Inside a small quadcopter a removable battery slides under the flight electronics. This part separates them and carries the board and two spring detents. Datum: centre plane x 0, y rearward, ground z 0, in mm.
- Hull posts: 3.6 diameter, tops at z 32, (±11, −23), with pilots for 1.7 screws.
- Hull feet: tops at z 14.5, (±13.5, 27.5), with 1.6 holes for screws from below.
- Hull floor: top at z 13.4.
- Battery: x ±16.4, z 18.1 to 31.8, from y −11.2 to the tail; behind y 26 a hump, x ±9.6, rises higher; to be guided at its sides.
- Battery plug: 21 × 5.2, centred at y −13.8, with blades to y −6.7, fitted from above after this part; its two 1.8 leads loop forward to y −28.5 and up to z 35.
- Flight board: 30 × 62, underside z 40.2, 1.4 screws at (±12, −29) and (±12, 20).
- Front detent springs: eyes for 2.3 pegs at (±17.4, −30.1) and (±17.4, −11.1), z 33.5 to 39.7, on which the arm bears only above z 35.9; each eye pushes its peg with up to 9 N along x and 13 N along y while an arm is being folded, and with about 6 N in all at rest.
- 100,000 needed yearly.

A plate with two side walls does the whole job: roof and flanks of the battery tunnel in one moulding. The plate is 1.2 mm thick and lies on the posts at z 32, which leaves 0.2 mm above the battery.

The side walls are 1 mm thick and stand 0.3 mm from the battery at the top. They splay slightly toward the foot, so that they draw from the mould. Lugs on their rear edges reach in to the hull's feet, which fixes the part at four corners. Collars with a 3.7 mm bore centre it on the posts. The walls end at z 13.6, 0.2 mm above the hull's floor. If they reached right down to it, at z 13.4, one moulded 0.1 mm too long would hold the lugs off their feet.

One window, 22 × 11 mm, lets the plug through, and another, 12 × 15 mm, takes the loop of its leads. Four bosses, 7 mm high, lift the board to its level.

The detents sit on pegs 2.3 mm across at the tip and 2.43 mm at the root. While an arm is being folded, 9 N along x and 13 N along y make 15.8 N. The arm bears on the springs between z 35.9 and 39.7, on average 4.3 mm above the pegs' roots, which see 15.8 × 4.3 / 1.40 mm³ = 49 MPa. ABS, the material chosen so far, yields at about 40 MPa, so the pegs would bend for good. The part must be moulded in PA6-GF30 instead, which bears about 100 MPa even when moist. That also covers pegs that don't share the load: one that takes all 26 N along y sees 27.5 × 4.3 / 1.40 mm³ = 85 MPa. The first mouldings must be tried by repeated folding, and checked for warp, as only 0.2 mm is free above the battery. At rest 6 N leaves 18 MPa.

The part in CadQuery (millimetres):

```python
"""Deck. Roof and sides of the battery tunnel, screwed down at its four corners; it carries the flight board and the front detents."""

import math
import cadquery as cq

WALL = 1.2
THIN = 1.0  # side walls and collars
FINE_DRAFT = 0.6  # side walls, lugs, bores and bosses
PLAY = 0.1
SIDES = (1, -1)
SHELL_SCREW = {"clear": 1.9}  # thread-forming
SMALL_SCREW = {"pilot": 1.1, "boss": 3.0}  # thread-forming
FLOOR_Z = 12.2  # underside of the hull
FRONT_SEAM_Z = 33.2
SHELF_Z = FRONT_SEAM_Z - WALL
DECK_Z, DECK_FRONT = SHELF_Z, -32.2
RAIL_Z = 18
DECK_SCREW, DECK_POST = (11, -23), 3.6
DECK_FOOT, DECK_FOOT_SEAT = (13.5, 27.5), FLOOR_Z + 1.3  # the deck's rear screws, driven from below
FRONT_PIVOT = (24, -20.6, FRONT_SEAM_Z + PLAY)
DETENT_X = 6.6
DETENT_SPAN = 9.5
DETENT_H = 6.2
DETENT_PEG = 2.3
PACK_X = 16.4
PACK_Y = -11.2
PACK_PLAY = 0.3
SKIRT_X, SKIRT_Y = PACK_X + PACK_PLAY, (4, 24)  # sides of the battery tunnel
POWER_PLUG_Y = PACK_Y - 2.6
BOARD_Z = 40.2
BOARD_SCREWS = [(side * 12, y) for y in (-29, 20) for side in SIDES]


def lean(height, draft=FINE_DRAFT):
    return height * math.tan(math.radians(draft))


def inset(points, by):
    """An anticlockwise polygon with every side moved inward."""
    moved = []
    for a, b, c in zip(points[-1:] + points[:-1], points, points[1:] + points[:1]):
        n, m = (cq.Vector(p[1] - q[1], q[0] - p[0]).normalized() for p, q in ((a, b), (b, c)))
        step = (n + m) * (by / (1 + n.dot(m)))
        moved.append((b[0] + step.x, b[1] + step.y))
    return moved


def both(shape):
    """A shape and its mirror image on the other side of the craft."""
    return shape.union(shape.mirror("YZ"))


def slab(points, z0, z1, draft=0.0):
    """An anticlockwise polygon in plan at z0, raised to z1 and narrowing on the way."""
    low, high = [[(x, y, z) for x, y in inset(points, by)] for z, by in ((z0, 0), (z1, lean(z1 - z0, draft)))]
    walls = [[a, b, d, c] for a, b, c, d in zip(low, low[1:] + low[:1], high, high[1:] + high[:1])]
    faces = [cq.Face.makeFromWires(cq.Wire.makePolygon(corners, close=True)) for corners in [low, high] + walls]
    return cq.Workplane(obj=cq.Solid.makeSolid(cq.Shell.makeShell(faces)))


def symmetric(half):
    """The left half of an outline, from front to rear, completed by its mirror image."""
    return half + [(-x, y) for x, y in half[::-1]]


def turned(profile, at):
    """Points (radius, height) revolved about a vertical axis."""
    return cq.Workplane("XZ", origin=at).polyline(profile).close().revolve(360, (0, 0, 0), (0, 1, 0))


def boss(x, y, root, tip, d, lead_in=0.0):
    """A round boss, d across at its tip and wider by the draft at its root."""
    high = tip - root
    end = [(d / 2, high - lead_in), (d / 2 - lead_in, high)] if lead_in else [(d / 2, high)]
    return turned([(0, 0), (d / 2 + lean(high), 0), *end, (0, high)], (x, y, root))


def pilot(at, way, screw, depth, lead_in=0.25):
    """The cored hole in which a screw forms its thread, from its mouth up (1) or down (-1)."""
    wide, narrow = screw["pilot"] / 2 + lean(depth / 2), screw["pilot"] / 2 - lean(depth / 2)
    profile = [(0, 0), (wide + lead_in, 0), (wide, lead_in), (narrow, depth), (0, depth)]
    return turned([(r, way * h) for r, h in profile], at)


def window(points, width, length, radius):
    """Rounded openings through the deck."""
    return (
        cq.Workplane("XY", origin=(0, 0, DECK_Z))
        .pushPoints(points)
        .rect(width, length)
        .extrude(WALL)
        .edges("|Z")
        .fillet(radius)
    )


def skirt():
    """The left side of the battery tunnel, which splays toward its foot."""
    foot, (y0, y1) = FLOOR_Z + WALL + 0.2, SKIRT_Y  # clear of the hull's floor, so that the lugs sit on their feet
    splay = lean(DECK_Z - foot)

    def outline(x, front, rear):
        return [(x, front), (x + THIN, front), (x + THIN, rear), (x, rear)]

    return (
        cq.Workplane("XY", origin=(0, 0, foot))
        .polyline(outline(SKIRT_X + splay, y0 + 3, y1 + splay))
        .close()
        .workplane(offset=DECK_Z - foot)
        .polyline(outline(SKIRT_X, y0, y1))
        .close()
        .loft(ruled=True)
    )


def deck_foot():
    """The lug that reaches from the left skirt's rear edge in under the battery."""
    (x, y), bottom, top = DECK_FOOT, DECK_FOOT_SEAT + THIN, RAIL_Z - 0.2
    inner, outer, edge = SKIRT_X + 0.25, SKIRT_X + THIN + 0.1, SKIRT_Y[1]
    lug = slab([(inner, edge - 1), (outer, edge - 1), (outer, y - 0.6), (outer - 1.5, y + 0.9), (x, y + 0.9), (x, y - 0.9), (inner - 2, y - 0.9), (inner, edge + 0.6)], bottom, top, FINE_DRAFT)
    return lug.union(boss(x, y, bottom, top, SMALL_SCREW["boss"])).cut(pilot((x, y, bottom), 1, SMALL_SCREW, top - bottom))


top = DECK_Z + WALL
deck = (
    cq.Workplane("XY", origin=(0, 0, DECK_Z))
    .polyline(symmetric([(18.2, DECK_FRONT), (19, DECK_FRONT + 0.8), (19, -9), (SKIRT_X + THIN, -6), (SKIRT_X + THIN, SKIRT_Y[1])]))
    .close()
    .extrude(WALL)
    .cut(window([(0, POWER_PLUG_Y + 2.1)], 22, 11, 1.5))  # the battery plug goes in through this window
    .cut(window([(0, -22)], 12, 15, 2))  # for the loop of its leads
    .cut(window([(side * 7, y) for side in SIDES for y in (1, 13)], 11, 9, 2))
)
deck = deck.cut(
    cq.Workplane("XY", origin=(0, 0, DECK_Z))
    .pushPoints([(side * DECK_SCREW[0], DECK_SCREW[1]) for side in SIDES])
    .circle(SHELL_SCREW["clear"] / 2)
    .extrude(WALL)
)
deck = deck.union(both(skirt())).union(both(deck_foot()))

r = (DECK_POST + PLAY) / 2
collar = turned([(r, 0), (r + THIN, 0), (r + THIN, -1.3), (r + 0.3, -1.3), (r, -1)], (*DECK_SCREW, DECK_Z))
deck = deck.union(both(collar))  # collars that centre it on the hull's posts

for x, y in BOARD_SCREWS:
    deck = deck.union(boss(x, y, top, BOARD_Z, SMALL_SCREW["boss"] + 0.2))
    deck = deck.cut(pilot((x, y, BOARD_Z), -1, SMALL_SCREW, 4))

detent_z = FRONT_PIVOT[2] + 0.2
for side in SIDES:
    x, y = FRONT_PIVOT[0] - DETENT_X, FRONT_PIVOT[1] + side * DETENT_SPAN
    deck = deck.union(both(boss(x, y, top, detent_z, DETENT_PEG + 0.7)))
    deck = deck.union(both(boss(x, y, top, detent_z + DETENT_H - PLAY, DETENT_PEG, 0.3)))

result = deck
```
